Please design the rail that closes the top of a machine cabinet on each side and carries the edge of a heavy steel table. We need 80 a year, four per cabinet.

It fits between two square corner posts, 40 mm wide, whose facing sides are 670 mm apart. Take the middle of the rail as datum, x along it and y toward the inside of the cabinet. The table lies on the upper face and is held by M8 screws at x = ±275, y = 0, which reach 12 mm below the table. On two sides a magnetic door catch hangs from the lower face by two 3.5 mm tapping screws at x = −256 and −224, y = 7. Sheet panels and a cross rail butt against the inner and lower faces.

Count on 1,300 N at mid-span: a quarter of the table's load plus a person leaning on the edge. Dry hall.

The rail has to carry 1,300 N over 670 mm and offer flat faces on all sides. Square tube of S235, 40 × 40 × 2 mm, matches the posts and welds to them flush. Taken as simply supported, it sees 1,300 N × 0.67 m / 4 = 218 N m and about 61 MPa. It sags 0.55 mm.

A 2 mm wall is too thin for an M8 thread. Two 11 mm holes in the upper face therefore take flush rivet nuts at x = ±275. The catch needs only 2.8 mm pilot holes for its tapping screws.

All four rails get the catch holes, although two use them, so any rail fits any side. The tube is sawn square to 670 mm, drilled, welded into the frame and powder coated with it; the holes for the rivet nuts are masked.

CAD program (CadQuery, mm):

```python
"""Top rail."""

import cadquery as cq

RIVET_NUT = {5: (7, 12), 8: (11, 16)}

FRAME_W = 750
TUBE, TUBE_WALL, TUBE_R = 40, 2, 3
SPAN = FRAME_W - 2 * TUBE
PILOT_D = 2.8
TABLE_SCREW_X = 275
CATCH_Y, CATCH_X = -240, 7
CATCH_HOLES = [(CATCH_Y + s * 16, CATCH_X) for s in (-1, 1)]


def square_tube(length):
    inner = TUBE - 2 * TUBE_WALL
    bore = cq.Workplane("XY").box(length, inner, inner).edges("|X").fillet(TUBE_R - TUBE_WALL)
    return cq.Workplane("XY").box(length, TUBE, TUBE).edges("|X").fillet(TUBE_R).cut(bore)


rail = (
    square_tube(SPAN)
    .copyWorkplane(cq.Workplane("XY", origin=(0, 0, TUBE / 2)))
    .pushPoints([(-TABLE_SCREW_X, 0), (TABLE_SCREW_X, 0)])
    .circle(RIVET_NUT[8][0] / 2)
    .cutBlind(-TUBE_WALL)
    # door catch
    .copyWorkplane(cq.Workplane("XY", origin=(0, 0, -TUBE / 2)))
    .pushPoints(CATCH_HOLES)
    .circle(PILOT_D / 2)
    .cutBlind(TUBE_WALL)
)

result = rail
```
